Something fixed has to stand behind a sliding engine mount, so that one screw can pull the mount back and tension the drive belt. It spans two side plates whose inner faces are 90 mm apart. Each plate has one 4.5 mm hole for an M4 screw; the line through both holes is the datum.

The mount's upright is a round bar of 20 mm, with its axis 21 mm ahead of that line and midway between the plates. It has an M4 thread facing back, at the same height as the holes, and moves 1.5 mm either way. The adjusting screw is an M4 × 30, worked from behind, and pulls with up to 500 N. Afterwards other screws lock the mount. Forty are needed a year.

This is a short beam with a pull in its middle, so a sawn length of 10 × 10 mm aluminium bar does it. It is cut to 90 mm, which also spaces the plates. Each end has an M4 thread, 9 mm deep. The flat sides let a spanner hold the bar while its end screws are tightened.

A plain 4.5 mm hole crosses the middle. The adjusting screw's head bears on the back face, and its thread works only in the mount.

Treated as freely supported, the bar sees 500 × 90 / 4 = 11.3 N m. Beside the hole (10 − 4.5) × 10² / 6 = 92 mm³ remain, so the stress is 123 MPa, about half of what 6061-T6 bears before it yields. With the mount fully back, 4.5 mm of air is left in front of the bar.

The part in FreeCAD (millimetres):

```python
"""Tensioner bar. Its screw draws the engine's pillar aft, in line with the belt."""

import FreeCAD as App
import Part
from FreeCAD import Vector

SIDES = (1, -1)  # left, right
X, Y, Z = Vector(1, 0, 0), Vector(0, 1, 0), Vector(0, 0, 1)
FRAME_Y = 45
BAR = 10


def drill(shape, d, *mouths, way=-Z, depth=300):
    for mouth in mouths:
        shape = shape.cut(Part.makeCylinder(d / 2, depth, Vector(*mouth), way))
    return shape


PITCH = {2: 0.4, 3: 0.5, 4: 0.7, 5: 0.8, 6: 1, 8: 1.25, 10: 1.5, 24: 3}


def tap(shape, d, *mouths, way=-Z, depth=10):
    """A blind thread, with its core hole three pitches deeper."""
    shape = drill(shape, d, *mouths, way=way, depth=depth)
    return drill(shape, round(d - PITCH[d] + 0.01, 1), *mouths, way=way, depth=depth + 3 * PITCH[d])


def tap_sides(shape, spots, depth=9):
    """M4 threads in both faces that lie against the side frames; spots are (x, z)."""
    for side in SIDES:
        shape = tap(shape, 4, *[(x, side * FRAME_Y, z) for x, z in spots], way=Y * -side, depth=depth)
    return shape


bar = Part.makeBox(BAR, 2 * FRAME_Y, BAR, Vector(-BAR / 2, -FRAME_Y, -BAR / 2))
bar = tap_sides(bar, [(0, 0)])
bar = drill(bar, 4.5, (BAR, 0, 0), way=-X)

result = bar
Part.show(result)
```
